A toy beetle's pincer is worked by a turning spindle. This part turns with the spindle and pushes a finger to and fro. Distances are from the end face of the spindle's coupling, forward along the axis, in mm.

1. The coupling is 5.5 across. Its socket is 3.4 across, 2.9 over a flat, and 6.5 deep.
2. The finger ends in a ball of 1.1 radius directly above the axis. With the pincer open, the ball's centre is 2.8 forward and 3.1 above the axis; with it shut, 5.9 forward and 5.8 above.
3. One smooth closing and opening per turn, at up to 160 rpm. The pincer's weight keeps the finger on the part.
4. The motor is very weak, so it must not jam, running dry.
5. A child plugs it in and pulls it out.
6. 200,000 a year.

A flat disc set askew gives one smooth stroke per turn and has no step to jam on. Half a turn reverses its slope, so the slope follows from the finger's two ends: 3.1 mm of travel over heights of 3.1 and 5.8 gives atan(3.1 / 8.9) = 19 degrees. The middle of the face lies 2.7 ahead of the coupling.

At its highest the ball touches about 5.8 + 1.1 x sin 19° = 6.2 from the axis. The disc is 13.5 across, so the finger stays some 0.5 inside the rim. It is 1.3 thick, and its back clears the coupling's edge.

A plug with a flat goes 5.5 deep into the socket. It is 3.44 across for the 1 mm next to the hub, where it grips, and 3.34 beyond. The flat stops it slipping. A hub about 4.2 across meets the coupling's face before the plug bottoms, and sets the depth.

Full size all along, the plug would be too tight for a child. Solid ABS (2300 MPa) with 0.04 of interference in this socket presses with 0.04 / 3.4 x 2300 / 3.24 = 8 MPa. Over 57 mm² and at a friction of 0.3, it would take about 140 N to pull out; a child's fingers manage perhaps 40. So the plug keeps its full size only for the 1 mm next to the hub, and is 0.1 smaller beyond, both across the round and over the flat. A bevel between the two leads the grip into the socket. That leaves 10 mm² and about 25 N, which is ample, as the finger pushes the part toward the coupling.

It is moulded in ABS and parted along the back of the disc. The gate is on the rim, so the running face stays clean.

The model, in build123d:

```python
"""Swash cam. Z runs rearward along the spindle's axis: the coupling's end face lies at Z = -47.2, and forward is -Z."""

import math
from build123d import *

ON = None  # in an outline: (x, y) is a sharp corner, (x, y, r) a rounded one, (x, y, ON) a point on a curve
DRAFT = 1  # degrees
FINE_DRAFT = 0.6  # on pegs, bosses and ribs
WALL = 1.3
PRESS = 0.04  # interference of the plug in the socket, across the round and over the flat
HUB_D = 4.4
COUPLING_TIP = -47.2
COUPLING_SOCKET = (3.4, 2.9, 6.5)  # diameter, across its flat, depth
PLUG_LENGTH = 5.5
PLUG_GRIP = (1, 0.1)  # a child can pull it: full size for so long next to the hub, and so much smaller beyond
SWASH = (13.5, 19, -49.9)  # diameter, slope, Z of the middle of its face


def lean(height, draft=DRAFT):
    return abs(height) * math.tan(math.radians(draft))


def outline(points, z=0, inset=0):
    """The face at height z that lies inset inside these points."""
    flat = [Vector(p[0], p[1], z) for p in points]
    count = len(flat)
    hand = math.copysign(1, sum(flat[k - 1].cross(flat[k]).Z for k in range(count)))
    inward = [Vector(0, 0, hand).cross((flat[k] - flat[k - 1]).normalized()) for k in range(count)]
    flat = [p + (a + b) * (inset / (1 + a.dot(b))) for p, a, b in zip(flat, inward, inward[1:] + inward[:1])]
    corners = [k for k, p in enumerate(points) if len(p) == 2 or p[2] is not ON]
    runs = [[flat[k % count] for k in range(a, b + 1 + count * (b <= a))] for a, b in zip(corners, corners[1:] + corners[:1])]
    sides = [Edge.make_line(*run) if len(run) == 2 else Edge.make_spline(run) for run in runs]
    cuts = []
    for k, before, after in zip(corners, sides[-1:] + sides[:-1], sides):
        bend = math.atan2((before % 1).cross(after % 0).Z, (before % 1).dot(after % 0))
        radius = max(points[k][2] - inset * math.copysign(1, bend * hand), 0.15) if len(points[k]) > 2 else 0
        cuts.append(min(radius * math.tan(abs(bend) / 2), 0.49 * before.length, 0.49 * after.length))
    sides = [s.trim(a / s.length, 1 - b / s.length) if a or b else s for s, a, b in zip(sides, cuts, cuts[1:] + cuts[:1])]
    edges = []
    for cut, before, after in zip(cuts, sides[-1:] + sides[:-1], sides):
        if cut and before.geom_type == after.geom_type == GeomType.LINE:
            edges.append(Edge.make_tangent_arc(before @ 1, before % 1, after @ 0))
        elif cut:
            edges.append(Edge.make_spline([before @ 1, after @ 0], [before % 1, after % 0]))
        edges.append(after)
    return Face(Wire(edges))


def skinned(faces, ruled=True):
    return Solid.make_loft([face.outer_wire() for face in faces], ruled)


def prism(points, z0, z1, inset=0, draft=DRAFT, bevel=0):
    """An outline drawn from z0 to z1; it narrows by the draft and may end in a bevel."""
    levels = [(z0, inset), (z1 - math.copysign(bevel, z1 - z0), inset + lean(abs(z1 - z0) - bevel, draft))]
    if bevel:
        levels.append((z1, levels[1][1] + bevel))
    return skinned([outline(points, *level) for level in levels])


def post(at, d, z0, z1, draft=FINE_DRAFT, bevel=0):
    """A round boss, pin or core that is d across at z0 and narrows toward z1."""
    end, neck = d / 2 - lean(z1 - z0, draft), z1 - math.copysign(bevel, z1 - z0)
    section = [(0, z0), (d / 2, z0), *([(end, neck), (end - bevel, z1)] if bevel else [(end, z1)]), (0, z1)]
    return Pos(at[0], at[1]) * Solid.revolve(Plane.XZ * outline(section), 360, Axis.Z)


def oblong(x0, x1, y0, y1, radius=0):
    return [(x, y, radius) if radius else (x, y) for x, y in ((x0, y0), (x1, y0), (x1, y1), (x0, y1))]


def plug_body(grow, depth):
    """The room of the coupling's socket, or with grow the plug that is pressed into it."""
    bore, flat, _ = COUPLING_SOCKET
    return post((0, 0), bore + grow, COUPLING_TIP, COUPLING_TIP + depth, bevel=0.3 * bool(grow)) & prism(oblong(-bore, flat - bore / 2 + grow / 2, -bore, bore), COUPLING_TIP, COUPLING_TIP + depth, bevel=0.2 * bool(grow))


def swash_plane(back=0):
    """The cam's face, or a plane so far behind it; the side of the plug's flat lies furthest to the rear."""
    _, slope, face = SWASH
    return Pos(0, 0, face) * Rot(0, -slope, 0) * Pos(0, 0, back)


d, _, face = SWASH
grip, ease = PLUG_GRIP
with BuildPart() as cam:
    add(post((0, 0), d, face + 4, face - 4) & swash_plane() * prism(oblong(-d, d, -d, d), 0, WALL, draft=0))
    add(post((0, 0), HUB_D - 0.2, face - 1, COUPLING_TIP) - swash_plane(WALL / 2) * prism(oblong(-d, d, -d, d), -d, 0, draft=0))
    add(plug_body(PRESS - ease, PLUG_LENGTH))
    add(plug_body(PRESS, grip + 0.3))  # the bevel at its end leads it into the socket

result = cam.part
```
